The forearm of a robot rolls about its own length, and this gear turns it. It passes 45 N m, with peaks of 90, in both directions at up to 320°/s, and runs in oil.

Its seat on the forearm is 60.02 mm in diameter and 16 mm long. A spacer's end face in front is the datum, and a circlip holds at 16. The seat has a parallel key, 8 x 7 x 14, that stands 3 mm proud.

The pinion has 12 teeth of module 1, shifted by +0.4, and its teeth run from -3 to 19. Its axis is 69 mm away, and the gear must turn 10.5 times slower. A larger wheel on the pinion's shaft begins at 19. The case leaves a radius of 66 mm.

Plan for 1,500 a year.

The ratio asks for 126 teeth, and a shift of -0.4 matches the pinion at 69 mm. That makes the gear 127.2 mm across, which fits the case.

Spacer and circlip leave 16 mm, so I use the whole width as a plain disc without a hub. The teeth stay inside the pinion's length at both ends and 3 mm clear of the larger wheel. The bore is a light press on its seat, and the key backs it: 90 N m on a 30 mm radius is 3 kN.

Eight holes of 16 mm on a 93 mm circle take out 0.2 kg. They leave nearly 7 mm under the teeth and are turned half a step, so that the keyway falls between two of them.

The disc is turned, broached and hobbed from 16MnCr5, then case-hardened. Bore and flanks are ground last, to take out the distortion.

CAD program (build123d, mm):

```python
"""Roll wheel. Its axis is z; the spacer's end face, the datum, lies at z = -157, and the circlip's side at z = -141."""

import math
from collections import namedtuple
from types import SimpleNamespace as Sizes
from build123d import *

Cut = namedtuple("Cut", "kind plane where d start end pitch", defaults=[None])  # pitch: of a fine thread
Gear = namedtuple("Gear", "module teeth shift stub", defaults=[0])  # stub: modules turned off the tips
Ring = namedtuple("Ring", "bore outside width")
Land = namedtuple("Land", "d end")  # a turned step that a lip seal runs on
Spring = namedtuple("Spring", "wire outer coils free fitted hole ball")
Wheel = namedtuple("Wheel", "gear teeth hub bore key holes tapered", defaults=[None])  # teeth: two levels; hub: diameter and two levels; bore: steps
Key = namedtuple("Key", "width height length sunk form", defaults=["A"])  # DIN 6885: A has round ends, B square ones


def polar(radius, angle, about=(0, 0)):
    return about[0] + radius * math.cos(math.radians(angle)), about[1] + radius * math.sin(math.radians(angle))


def heading(a, b):
    return math.degrees(math.atan2(b[1] - a[1], b[0] - a[0]))


def bolt_circle(diameter, count, first=0, about=(0, 0)):
    return [polar(diameter / 2, first + 360 * k / count, about) for k in range(count)]


def tip_d(gear):
    return gear.module * (gear.teeth + 2 * (1 + gear.shift - gear.stub))


def outline(circles):
    """The face inside a line of tangents and arcs drawn round the circles."""
    if len(circles) == 1:
        return Face(Wire.make_circle(circles[0][2], Plane((*circles[0][:2], 0))))
    following = circles[1:] + circles[:1]
    normals = [heading(a, b) - math.degrees(math.acos((a[2] - b[2]) / math.dist(a[:2], b[:2]))) for a, b in zip(circles, following)]
    edges = []
    for k, (a, b) in enumerate(zip(circles, following)):
        way = math.copysign(1, a[2])
        sweep = way * ((way * (normals[k] - normals[k - 1])) % 360)
        edges.append(Edge.make_three_point_arc(*(polar(a[2], normals[k - 1] + sweep * t, a) for t in (0, 0.5, 1))))
        edges.append(Edge.make_line(polar(a[2], normals[k], a), polar(b[2], normals[k], b)))
    return Face(Wire(edges))


XY = Plane.XY
DRILL_POINT = 118
LEAD = 0.5
BACKLASH = 0.02  # of the module, off each gear
PITCH = {3: 0.5, 4: 0.7, 5: 0.8, 6: 1, 8: 1.25, 10: 1.5, 12: 1.75, 14: 1.5, 16: 2}
TAPER, FILM = 1.25, 0.005  # degrees on each flank; mm of oil
ELBOW = Sizes(  # axis 3
    motor=Gear(0.8, 13, 0.4), first=Gear(0.8, 143, -0.4), pinion=Gear(1.5, 12, 0.4, 0.25), final=Gear(1.5, 120, -0.4),
    bearing=Ring(70, 100, 20), cup=16, cage=4, seal=Ring(70, 85, 7), inner_seal=Ring(50, 62, 5), shim=Ring(92, 100, 1), cup_fit=0.08,
    small=Ring(14, 22, 13), small_fit=0.03, advance=1.5, travel=0.5, hub_gap=3, hub_bore=15, tail=87.5,
    spring=Spring(0.9, 6.5, 16, 42, 27, 6.8, 6.5), disc=Ring(0, 18, 2),
    outer=7, joint=20, backs=(19.5, 85), wall=94, motor_at=96, boss=59, boss_faces=(33, 69), small_boss=24, seal_boss=38, end=96,
    bore=40, spigot=(65, 3), collar=78, flange=124, rim=(34, 54), web=(41, 47), rim_bore=160, wheel_bolts=bolt_circle(113, 10), wheel_screw=6,
    end_bolts=bolt_circle(55, 10), end_screw=6, end_thread=17, end_dowel=[polar(27.5, 18)], dowel=5,
    teeth=(31.5, 56), hub=28, hub_end=68, first_width=7, windows=(20, 68, 6), key=Key(5, 5, 10, 3))
ROLL = Sizes(  # axis 4, the forearm's roll; levels are z, from the elbow's axis
    motor=Gear(0.8, 13, 0.4), first=Gear(0.8, 91, -0.4), pinion=Gear(1, 12, 0.4), final=Gear(1, 126, -0.4),
    front=Ring(70, 100, 16), rear=Ring(50, 72, 12), seal=Ring(80, 100, 10), inner_seal=Ring(45, 62, 7), shim=ELBOW.shim,
    small=Ring(10, 22, 6), end_float=0.3, advance=0, travel=0, hub_gap=0, hub_bore=10, tail=-118,
    front_at=-246, rear_at=-113, joint=-160, floor=-108, wall=-93, seal_at=-93.5, seal_boss=36, pads=-91, motor_at=-90,
    rim=(-157, -141), seat=60, wheel_key=Key(8, 7, 14, 4),
    teeth=(-160, -138), hub=18, hub_end=-124, first_width=8, windows=(12, 44, 6), key=Key(3, 3, 8, 1.8))
TILT_BEARING = Ring(40, 52, 7)
TILT_SEAL = Ring(TILT_BEARING.bore, 47, 4)


def section(corners):
    """Half section of a round body from corners (r, z) or (r, z, blend), to revolve about z."""
    with BuildSketch(Plane.XZ) as half:
        with BuildLine():
            Polyline(*[c[:2] for c in corners], close=True)
        make_face()
        for r, z, *blend in corners:
            if blend and blend[0]:
                fillet(half.vertices().sort_by_distance((r, z, 0))[0], blend[0])
    return half.sketch


def stepped(start, steps, inside=False, lead=LEAD):
    """Corners (r, z) along turned steps, with a lead-in chamfer on every edge that stands out: on a seal's land, the 30 degree ramp of DIN 3760."""
    way, points = -1 if inside else 1, []
    for k, (d, end) in enumerate(steps):
        for j, level, inward in ((k - 1, start, 1), (k + 1, end, -1)):
            rise = way * (d - steps[j][0]) / 2 if 0 <= j < len(steps) else 9
            chamfer, ramp = min(lead, rise / 2), round(1 + round(d) / 55, 1) + (d - round(d)) / 2
            if round(d) == TILT_SEAL.bore:
                ramp /= 2  # the lip of this thin seal stands in half as far
            if rise <= 0.3 or not d:
                points.append((d / 2, level))
            elif isinstance(steps[k], Land):
                points += [(d / 2 - ramp, level), (d / 2, level + inward * 1.75 * ramp)][::inward]
            else:
                points += [(d / 2 - way * chamfer, level), (d / 2, level + inward * chamfer)][:1 + bool(chamfer)][::inward]
        start = end
    return points


def places(plane, spots, level, way=1):
    """A location on each spot, its z along the plane's normal or (way -1) against it."""
    return [plane.location * Pos(x, y, level) * Rot(0 if way > 0 else 180, 0, 0) for x, y in spots]


def pitch_of(cut):
    return cut.pitch or PITCH.get(cut.d)


def pilot_of(cut):
    """Diameter of the drill before a tap or reamer, and how much deeper it goes in a blind hole."""
    if cut.kind.startswith("tap"):
        return round(cut.d - pitch_of(cut), 1), 3 * pitch_of(cut)
    return cut.d - 0.15, 0


def machine(cuts):
    """Takes the machined features off the part that is being built."""
    tools = []
    for cut in cuts:
        r, depth, way = cut.d / 2, abs(cut.end - cut.start), math.copysign(1, cut.start - cut.end)
        if cut.kind in ("face", "pocket"):
            tools.append(Solid.extrude(cut.plane.offset(cut.end) * outline(cut.where), cut.plane.z_dir * way * (depth + 1)))
            continue
        corners = [(0, 0), (r + LEAD, 0), (r, -LEAD), (r, -depth)] if cut.kind in ("seat", "lead") else [(0, 0), (r, 0), (r, -depth)]
        if cut.kind in ("tap", "ream"):
            drill, more = pilot_of(cut)
            corners += [(drill / 2, -depth)] * bool(more) + [(drill / 2, -depth - more), (0, -depth - more - drill / 2 / math.tan(math.radians(DRILL_POINT / 2)))]
        else:
            corners += [(0, -depth)]
        tool = Solid.revolve(Face(Wire.make_polygon([(x, 0, z) for x, z in corners])), 360, Axis.Z)
        tools += [tool.moved(place) for place in places(cut.plane, cut.where, cut.start, way)]
    add(tools, mode=Mode.SUBTRACT)


def half_tooth(module, teeth, shift, play, radius):
    """Half the angle, in degrees, that an involute tooth of 20 degrees covers at that radius."""
    pressure = math.radians(20)
    there = math.acos(min(1, module * teeth / 2 * math.cos(pressure) / radius))
    return math.degrees((math.pi / 2 + 2 * shift * math.tan(pressure) - play) / teeth + math.tan(pressure) - pressure - math.tan(there) + there)


def tapered_play(gear, level, middle):
    """What a tapered tooth lacks at a level, in modules: the pinion's grows thicker into the gear case, the wheel's thinner."""
    return FILM / gear.module - math.copysign(1, gear.shift) * 2 * math.tan(math.radians(TAPER)) * (level - middle) / gear.module


def toothed(gear, level, play=BACKLASH):
    """The outline of a spur gear, a tooth on +x."""
    tip = tip_d(gear) / 2
    root, base = tip - (2.25 - gear.stub) * gear.module, gear.module * gear.teeth / 2 * math.cos(math.radians(20))
    radii = [max(root, base) + (tip - max(root, base)) * t for t in (0, 0.4, 1)]
    flank = [(r, half_tooth(*gear[:3], play, r)) for r in radii]
    edges, step = [], 360 / gear.teeth
    for k in range(gear.teeth):
        for side in (-1, 1):
            points = [(*polar(r, k * step + side * half), level) for r, half in flank]
            edges.append(Edge.make_three_point_arc(*points))
            if base > root:
                edges.append(Edge.make_line(points[0], (*polar(root, k * step + side * flank[0][1]), level)))
        for r, first, last in ((tip, -flank[2][1], flank[2][1]), (root, flank[0][1], step - flank[0][1])):
            edges.append(Edge.make_line((*polar(r, k * step + first), level), (*polar(r, k * step + last), level)))
    return Face(Wire(edges))


def spur(gear, start, end, rim=False, tapered=None):
    """Adds a spur gear or, with rim, only its toothed rim, round a disc of disc_d. tapered: the level of the middle of its mesh."""
    if tapered is None:
        teeth = Solid.extrude(toothed(gear, start), (0, 0, end - start))
    else:
        teeth = Solid.make_loft([toothed(gear, level, tapered_play(gear, level, tapered)).outer_wire() for level in (start, end)], ruled=True)
    add(teeth - Solid.make_cylinder(disc_d(gear) / 2 - 1, end - start, XY.offset(start)) if rim else teeth)


def disc_d(gear):
    return tip_d(gear) - 6 * gear.module


def keyway_top(key, bore):
    return bore / 2 + key.height - key.sunk + 0.2


def keyway(key, bore):
    Box(keyway_top(key, bore), key.width, 1200, align=(Align.MIN, Align.CENTER, Align.CENTER), mode=Mode.SUBTRACT)


def wheel_section(wheel):
    """Half section of a spur wheel under its teeth, with a blend in every inside corner."""
    (first, last), (d, start, end), r = wheel.teeth, wheel.hub, disc_d(wheel.gear) / 2
    blend = min(0.8, 0.8 * (r - d / 2))
    outside = [(d / 2, start), (d / 2, first, blend)] * (start < first) + [(r, first), (r, last)] + [(d / 2, last, blend), (d / 2, end)] * (end > last)
    inside = [(x, z, 2 * (2 * x > min(wheel.bore)[0] + 2 and start + 1 < z < end - 1)) for x, z in stepped(start, wheel.bore, True)]
    return section(outside + inside[::-1])


ROLL_WHEEL = Wheel(ROLL.final, ROLL.rim, (0, *ROLL.rim), [(ROLL.seat, ROLL.rim[1])], ROLL.wheel_key, [Cut("drill", XY, bolt_circle(93, 8, 22.5), 16, *ROLL.rim)])
wheel = ROLL_WHEEL

with BuildPart() as part:
    revolve(wheel_section(wheel), Axis.Z)
    if wheel.key:
        keyway(wheel.key, wheel.bore[0][0])
    if wheel.holes:
        machine(wheel.holes)
    spur(wheel.gear, *wheel.teeth, rim=True, tapered=wheel.tapered)

result = part.part
```
